- Last compound gear before a servo's output: 116 rpm, 0.13 N m at stall, shocks from the model's linkage.
- Turns on a fixed, hardened 1.2 mm pin. Datum: the top face of the gear below it on that pin; heights in mm.
- Driver, 9.0 away: 10 acetal teeth, module 0.4, 25°, shift +0.3, thickened by 0.04, from 4.2 to 7.2.
- Driven wheel, 11.4 away on the other side: 41 acetal teeth, module 0.4, 22.5°, shift -0.2, thickened by 0.02, from 0.1 to 4.3. Its shaft is 7.4 across above that.
- Backlash 0.04 in both meshes.
- The driver's gear has a body 9.4 across up to 2.6.
- The housing's roof is at 7.7. A boss 3.2 across, with the pin's socket, hangs down from it to 6.5.
- Greased, -10 to 60 °C. Yearly need: 200,000.

The slow pinion settles the material. It carries 0.13 / 0.0032 = 41 N on 4.2 mm of face, about 76 MPa at a tip-loaded root with a Lewis factor of 0.32. Acetal would yield at 65 MPa, so I take nylon with 30% glass. Since it is the stronger partner in both meshes, its teeth are thinned, by 0.06 mm on the pinion and 0.08 mm on the wheel. That makes the backlash and leaves the acetal teeth thick.

The centres give 16 and 35 teeth. The pinion is 4.4 mm long, with the wheel, 2.7 mm thick, on top of it.

The housing's boss hangs lower than the wheel's top face. A dish 0.8 mm deep takes it in, with 0.2 mm of end play, and so the wheel keeps its full face. The 1.25 mm bore runs 0.05 mm free on the pin.

Teeth and bore share one half of the mould. Three gates feed the rim from above, where 0.4 mm stays free for their stubs when the gear has risen by its end play; they must be trimmed below that.

The model, in FreeCAD:

```python
"""Third gear. Its underside is on z = 0, drawn 0.1 above the brief's datum, in the middle of the end play."""

import FreeCAD as App
import Part
from FreeCAD import Vector
from math import acos, cos, pi, radians, sin, tan

STAGES = [(0.3, 9, 51, 20, 0.45, 0, 0.18),  # this gear has the third row's wheel and the fourth row's pinion
          (0.3, 10, 50, 25, 0.3, -0.05, 0.2), (0.4, 10, 35, 25, 0.3, -0.1, 0.2), (0.4, 16, 41, 22.5, 0.2, 0.15, -0.05)]
LEAD_IN, ROOT_R = 0.3, 0.4  # chamfers at seats and radii in inside corners
THIRD_FACE = 2.7
THIRD_H = 7.1
THIRD_DISH = 0.8
DISH_R = 4.5
GEAR_BORE = 1.25


def tip_radius(module, teeth, shift):
    return module * (teeth / 2 + 1 + shift)


def gear_outline(z, module, teeth, shift, pressure_angle, thinning):
    """Involute teeth with a full root radius, one of them on +X."""
    pressure = radians(pressure_angle)
    base, tip = module * teeth / 2 * cos(pressure), tip_radius(module, teeth, shift)
    start, root = tip - 2 * module, tip - 2.25 * module

    def flank(r, side):
        roll = acos(min(base / r, 1))
        half_gap = (pi / 2 - 2 * shift * tan(pressure) + thinning) / teeth - (tan(pressure) - pressure) + (tan(roll) - roll)
        return Vector(r * cos(half_gap), side * r * sin(half_gap), z)

    def spline(points):
        curve = Part.BSplineCurve()
        curve.interpolate(points)
        return curve.toShape()

    radii = [start + 0.41 * module * k for k in range(6)]
    left, right = [flank(r, 1) for r in radii], [flank(r, -1) for r in radii]
    gap = Part.Face(Part.Wire([
        Part.Arc(left[0], Vector(root, 0, z), right[0]).toShape(),
        spline(right),
        Part.LineSegment(right[-1], Vector(tip + module, 0, z)).toShape(),
        Part.LineSegment(Vector(tip + module, 0, z), left[-1]).toShape(),
        spline(left),
    ]))
    axis = Vector(0, 0, 1)
    disc = Part.Face(Part.Wire(Part.makeCircle(tip, Vector(0, 0, z))))
    outline = disc.cut([gap.rotated(Vector(0, 0, 0), axis, k * 360 / teeth) for k in range(teeth)])
    # half a pitch brings a tooth to +X
    return outline.Faces[0].rotated(Vector(0, 0, 0), axis, 0.5 * 360 / teeth)


def pinion_of(stage):
    module, teeth, _, pressure_angle, shift, thinning, _ = STAGES[stage]
    return module, teeth, shift, pressure_angle, thinning


def wheel_of(stage):
    module, _, teeth, pressure_angle, shift, _, thinning = STAGES[stage]
    return module, teeth, -shift, pressure_angle, thinning


def round_edges(part, radius):
    edges = [e for e in part.Edges if isinstance(e.Curve, Part.Circle) and abs(e.Curve.Radius - radius) < 1e-4]
    return sorted(edges, key=lambda e: e.CenterOfMass.z)


wheel_z = THIRD_H - THIRD_FACE
pinion = gear_outline(0, *pinion_of(3)).extrude(Vector(0, 0, wheel_z))
wheel = gear_outline(wheel_z, *wheel_of(2)).extrude(Vector(0, 0, THIRD_FACE))
gear = pinion.fuse(wheel).removeSplitter()

# dished web, clear of the pin's socket
gear = gear.cut(Part.makeCone(DISH_R - THIRD_DISH, DISH_R, THIRD_DISH, Vector(0, 0, THIRD_H - THIRD_DISH)))
gear = gear.makeFillet(ROOT_R, round_edges(gear, DISH_R - THIRD_DISH))

gear = gear.cut(Part.makeCylinder(GEAR_BORE / 2, THIRD_H + 2, Vector(0, 0, -1)))
gear = gear.makeChamfer(LEAD_IN, round_edges(gear, GEAR_BORE / 2)[:1])

result = gear
Part.show(result)
```
